Job: hold the fixed half of a door hinge out in front of a steel cabinet. Two per breaker, 600 a year, outdoors.

Datum: the point on the cabinet's flat front directly behind the hinge's middle. The hinge axis is vertical and runs 68 mm in front of it. Three stainless knuckles, 18 mm in diameter and 34 mm long, share that axis. Your part carries the upper and the lower one, which fill the heights from 17.25 to 51.25 mm above and below the datum. The middle one belongs to the door and turns through 110° between them.

The door weighs about 20 kg. Its centre is 467 mm from the axis and the two hinges are 575 mm apart, so each feels about 160 N sideways just before the door latches. One hinge may carry the whole weight. Once the door is latched, its seal pulls each hinge outward with 350 N.

A flat plate standing edge-on to the cabinet is enough here. It is laser-cut from 6 mm S235, which welds to the cabinet's front and to the stainless knuckles, and it is powder coated with the cabinet.

The plate reaches 59 mm out, so its edge just meets the 18 mm knuckles, whose axis is at 68 mm. Its height of 102.5 mm is that of the whole hinge.

The door's knuckle would rub on that same edge. A notch 6 mm deep and 40 mm high frees it, with about 3 mm to spare above and below. Each fixed knuckle still has 31 mm of edge to be welded to. The notch's corners are rounded to 3 mm.

The sideways pull bends the plate across its thickness, worst at the cabinet: 160 × 68 / (102.5 × 6²/6) = 18 MPa. The weight acts in the plate's own plane, where it is far stiffer.

The model, in OpenSCAD:

```openscad
// Hinge post, lying flat: the origin is the datum, x runs out from the cabinet and y runs up.
// cab_half_d and hinge_y are measured from the breaker's middle.

$fn = 96;

end_play = 0.5;  // of the door's knuckle between the fixed ones
cab_half_d = 600;
leg_t = 6;
knuckle_d = 18;
knuckle_l = 34;
hinge_y = -668;
hinge_l = 3 * knuckle_l + end_play;

reach = -hinge_y - cab_half_d - knuckle_d / 2;

module rounded_rectangle(size, r) {
    offset(r = r)
        square([size.x - 2 * r, size.y - 2 * r], center = true);
}

linear_extrude(height = leg_t, center = true)
    difference() {
        translate([0, -hinge_l / 2])
            square([reach, hinge_l]);
        translate([reach, 0])
            rounded_rectangle([12, knuckle_l + 6], 3);
    }
```
